The turning arm of a car wash is a beam, open underneath, with a spray pipe inside. This is its side wall, one on each side. All sizes count from the pivot, with zero height at the beam's top. A bent 6 mm stainless plate forms the top between the two walls: level at 0 from -221 to 455 mm, sloping to 30 mm lower at -297 mm, and level from there to -730 mm, where it turns down to 120 mm below the top and closes the beam's rear end. At the front it drops to 43 mm below at 530 mm. The spray pipe's nozzles end 167 mm below the top and spray downwards. A hinged leg hangs at 480 mm; when struck, it bends the beam with up to 270 N m. Constant spray. 400 pieces a year.

The wall is a flat laser-cut blank in 3 mm 304, so one part serves both sides. Its upper and rear edges follow the bent plate, and the two are welded along that line and then powder coated.

It is 1,270 mm long and 165 mm deep. That depth shields the pipe and its fittings, while the nozzles' mouths still stand 2 mm below the edge and spray freely. The lower corners are cut back and rounded at both ends.

Strength doesn't set the thickness. Two walls of 165 × 3 mm alone have a section modulus of 27,000 mm³, so 270 N m gives 10 MPa. Six slots of 85 × 14 mm pierce the lower half, 128 mm below the top.

The model, in FreeCAD:

```python
"""Arm cheek."""

import math

import FreeCAD as App
import Part
from FreeCAD import Vector


def outline(points):
    """A face through corners (x, y), or (x, y, radius) where a corner is rounded."""
    corners = [Vector(p[0], p[1], 0) for p in points]
    ends, arcs = [], []
    for i, p in enumerate(points):
        corner = corners[i]
        if len(p) < 3:
            ends.append((corner, corner))
            arcs.append(None)
            continue
        radius = p[2]
        back = (corners[i - 1] - corner).normalize()
        ahead = (corners[(i + 1) % len(corners)] - corner).normalize()
        half = back.getAngle(ahead) / 2
        inward = (back + ahead).normalize()
        start = corner + back * (radius / math.tan(half))
        middle = corner + inward * (radius / math.sin(half) - radius)
        end = corner + ahead * (radius / math.tan(half))
        ends.append((start, end))
        arcs.append(Part.Arc(start, middle, end).toShape())

    edges = []
    for i, arc in enumerate(arcs):
        edges.append(Part.LineSegment(ends[i - 1][1], ends[i][0]).toShape())
        if arc:
            edges.append(arc)
    return Part.Face(Part.Wire(edges))


def slot(x, y, length, width):
    """A face with round ends, centred on (x, y)."""
    r = width / 2
    h = length / 2 - r
    return Part.Face(Part.Wire([
        Part.LineSegment(Vector(x - h, y - r, 0), Vector(x + h, y - r, 0)).toShape(),
        Part.Arc(Vector(x + h, y - r, 0), Vector(x + h + r, y, 0), Vector(x + h, y + r, 0)).toShape(),
        Part.LineSegment(Vector(x + h, y + r, 0), Vector(x - h, y + r, 0)).toShape(),
        Part.Arc(Vector(x - h, y + r, 0), Vector(x - h - r, y, 0), Vector(x - h, y - r, 0)).toShape(),
    ]))


ARM_H = 165
ARM_SHEET = 3
ARM_TAIL = -730
ARM_STEP = 30
ARM_CROWN = [(ARM_TAIL, -ARM_STEP), (-297, -ARM_STEP), (-221, 0), (455, 0), (530, -43)]
ARM_SLOTS, ARM_SLOT, ARM_SLOT_Z = (-600, -455, -270, 0, 135, 270), (85, 14), -128

cheek = outline([*[(*p, 15) for p in ARM_CROWN], (540, -105, 25), (500, -ARM_H, 25), (-670, -ARM_H, 15), (ARM_TAIL, -125, 15)])
cheek = cheek.extrude(Vector(0, 0, ARM_SHEET))
cheek = cheek.cut([slot(x, ARM_SLOT_Z, *ARM_SLOT).extrude(Vector(0, 0, ARM_SHEET)) for x in ARM_SLOTS])

result = cheek.translated(Vector(0, 0, -ARM_SHEET / 2))
Part.show(result)
```
